- Closes the back of a robot's wrist joint over its drive board; taken off for service.
- Datum: the housing's output face, and the joint axis.
- Seam: crosses the axis at 90 mm, tilted 21.5°, highest at 0°. The housing there is about 70 mm across.
- Three M2.5 threaded lugs at 28.5 mm radius: at ±60° their faces are 92.9 mm up, at 180° 76.1 mm.
- A foam strip, 1.5 mm thick, lies on the housing's edge, 1 mm below the seam's plane, and needs a gap of 1 mm.
- Inside: a 59 mm board with its top at 91 mm, notched to 6.2 mm radius round the axis of each lug; wires and the solenoid reach 104 mm.
- Splashes, steam, wiping and knocks by hand; no working load.
- 800 a year.

This is a light cover with deep screw posts and a slanted edge. Milled, it would be mostly chips; at 800 a year a mould is reasonable, and PC-ABS takes knocks and paint.

The wall is 2.2 mm and the top 2.8 mm, or 2.4 mm in its sunk middle and 1.8 mm under the groove round that. The top stands 117 mm up, leaving 10 mm over the tallest parts. The sides narrow toward the top by at least 1°, so the cap leaves its core without an undercut.

Three tapered posts rest on the lugs and fix the foam's gap at 1 mm, so tight screws cannot bend the rim. Webs tie the posts to the wall. Webs 3.6 mm thick at the top, with 1° of draft a side, would still be 2.3 mm at the long post's foot, against a wall of 2.2 mm, and sink marks would show outside. To keep these faint, the webs are 1.4 mm at the top, with 0.5° of draft a side: 1.3 mm or less where they stand free between post and wall, under 60% of the wall, and 0.8 mm at the long post's foot. Over their top 7 to 9 mm the posts themselves run into the wall, so marks will stay there; a fine grain in the mould makes them less plain. The two short posts take M2.5x25 screws and the long one M2.5x40. Their heads sit in pockets at least 4.5 mm deep, where a sealing ring under each head can close the hole.

The model, in FreeCAD:

```python
"""Wrist cap."""

import math
import FreeCAD as App
import Part
from FreeCAD import Vector


def sin(degrees):
    return math.sin(math.radians(degrees))


def cos(degrees):
    return math.cos(math.radians(degrees))


def tan(degrees):
    return math.tan(math.radians(degrees))


# z runs from the housing's output face to the cap, x to the side where the seam is highest
R, LENGTH, EDGE = 34, 117, 4
RIM_Z, SLANT, CLOCK = 90, 21.5, -60
LUG_CIRCLE, CAP_M = 28.5, 2.5
SWELL, BELLY_Z = 1.5, 56  # the barrels bulge
CLEAR = {2: 2.4, 2.5: 2.9, 3: 3.4, 4: 4.5, 5: 5.5, 6: 6.6}
HEADS = {2: 3.8, 2.5: 4.5, 3: 5.5, 4: 7, 5: 8.5, 6: 10}
LUG_THREAD = 6.5
CAP_WALL, CAP_TOP, CAP_DISC, CAP_GROOVE, CAP_SINK = 2.2, 2.8, 0.72, (2.2, 1), 0.4
HEAD_SUNK, BOSS_FOOT, CAP_START = 4.5, 0.8, 68
DRAFT = 1

ORIGIN, AXIS = Vector(0, 0, 0), Vector(0, 0, 1)


def polar(r, angle, z=0):
    return Vector(r * cos(angle), r * sin(angle), z)


def spaced(count, start=0):
    return [start + 360 * k / count for k in range(count)]


def turned(points):
    """A round piece from the (r, z) corners of its half section."""
    corners = [Vector(r, 0, z) for r, z in points]
    return Part.Face(Part.makePolygon(corners + corners[:1])).revolve(ORIGIN, AXIS, 360)


def barrel_r(z):
    return R + SWELL * (1 - (z / BELLY_Z - 1) ** 2)


def barrel(z0, z1, edge, wall=0):
    """A solid barrel, with a round edge at its top."""
    start, middle, end = [Vector(barrel_r(z) - wall, 0, z) for z in (z0, (z0 + z1) / 2, z1)]
    side = Part.Circle(start, middle, end)
    centre, radius = side.Center, side.Radius

    # the round edge touches both the side and the top
    z = z1 - edge
    x = centre.x + math.sqrt((radius - edge) ** 2 - (z - centre.z) ** 2)
    hub = Vector(x, 0, z)
    low = centre + (hub - centre) * (radius / (radius - edge))
    high = Vector(x, 0, z1)
    way = (low - hub) + (high - hub)
    between = hub + way * (edge / way.Length)

    top, bottom = Vector(0, 0, z1), Vector(0, 0, z0)
    wire = Part.Wire([
        Part.Arc(start, middle, low).toShape(),
        Part.Arc(low, between, high).toShape(),
        Part.LineSegment(high, top).toShape(),
        Part.LineSegment(top, bottom).toShape(),
        Part.LineSegment(bottom, start).toShape(),
    ])
    return Part.Face(wire).revolve(ORIGIN, AXIS, 360)


def above_rim(lift=0):
    """The space above the slanted plane between housing and cap."""
    space = Part.makeBox(160, 160, 100, Vector(-80, -80, lift))
    rim = App.Placement(Vector(0, 0, RIM_Z), App.Rotation(Vector(0, 1, 0), -SLANT))
    return space.transformed(rim.toMatrix())


def lug_r():
    return CAP_M + 0.6


def lugs():
    """The middle of the spot face on each of the three lugs that carry the cap."""
    spots = [polar(LUG_CIRCLE, a) for a in spaced(3, CLOCK)]
    return [Vector(p.x, p.y, round(RIM_Z + (p.x - lug_r()) * tan(SLANT) - 1.5, 1)) for p in spots]


def cap_screw(lug, highest):
    """Length of a cap's screw, and the height of its seat, which lies no higher than given."""
    grip = LUG_THREAD - 1.5
    length = max(n for n in (10, 12, 14, 16, 20, 25, 30, 35, 40, 45) if lug.z - grip + n <= highest + 0.6)
    return length, min(lug.z - grip + length, highest)


def pocket_r():
    return HEADS[CAP_M] / 2 + 0.3


def cap_room(top):
    """The inside of a cap, which its mould's core forms."""
    return barrel(CAP_START, top, EDGE - CAP_WALL, CAP_WALL)


def web_outline(z, inset=0):
    x0, x1 = LUG_CIRCLE + inset, LUG_CIRCLE + 8 - inset
    y = 1.4 / 2 - inset  # well under the wall's thickness, to keep sink marks faint
    return Part.makePolygon([Vector(x0, -y, z), Vector(x1, -y, z), Vector(x1, y, z), Vector(x0, y, z), Vector(x0, -y, z)])


def cap_bosses(top):
    """Three tapered bosses, each tied to the wall by a web."""
    pieces = []
    for lug, angle in zip(lugs(), spaced(3, CLOCK)):
        inset = (top - lug.z) * tan(DRAFT / 2)  # at full draft the long web would taper to almost nothing
        web = Part.makeLoft([web_outline(lug.z, inset), web_outline(top)], True, True)
        web.rotate(ORIGIN, AXIS, angle)
        pieces.append(web.common(above_rim(BOSS_FOOT)))
    for lug in lugs():
        pieces.append(Part.makeCone(lug_r() - 0.2, pocket_r() + 1.3, top - lug.z, lug))
    bosses = pieces[0].multiFuse(pieces[1:])
    return bosses.common(barrel(CAP_START, top + 1, EDGE - 1, 1))


def cap_holes(highest, top):
    """Each screw's tapered hole, and the pocket of its head."""
    holes, pockets = [], []
    for lug in lugs():
        seat, r = cap_screw(lug, highest)[1], CLEAR[CAP_M] / 2
        holes.append(Part.makeCone(r + (seat - lug.z) * tan(DRAFT / 2), r, seat - lug.z, lug))
        pockets.append(Part.makeCone(pocket_r(), pocket_r() + (top - seat) * tan(DRAFT), top - seat, Vector(lug.x, lug.y, seat)))
    return holes, pockets


def cap():
    top, disc = LENGTH, CAP_DISC * R
    wide, deep = CAP_GROOVE
    part = barrel(CAP_START, top, EDGE)
    part = part.cut(turned([(0, top), (disc + wide, top), (disc + wide - deep, top - deep), (disc + 0.4, top - deep), (disc, top - CAP_SINK), (0, top - CAP_SINK)]))
    part = part.cut(cap_room(top - CAP_TOP))
    part = part.common(above_rim())
    part = part.fuse(cap_bosses(top - CAP_TOP + 0.5)).removeSplitter()
    for tools in cap_holes(top - HEAD_SUNK, top + 1):
        for tool in tools:
            part = part.cut(tool)
    return part.removeSplitter()


result = cap()
Part.show(result)
```
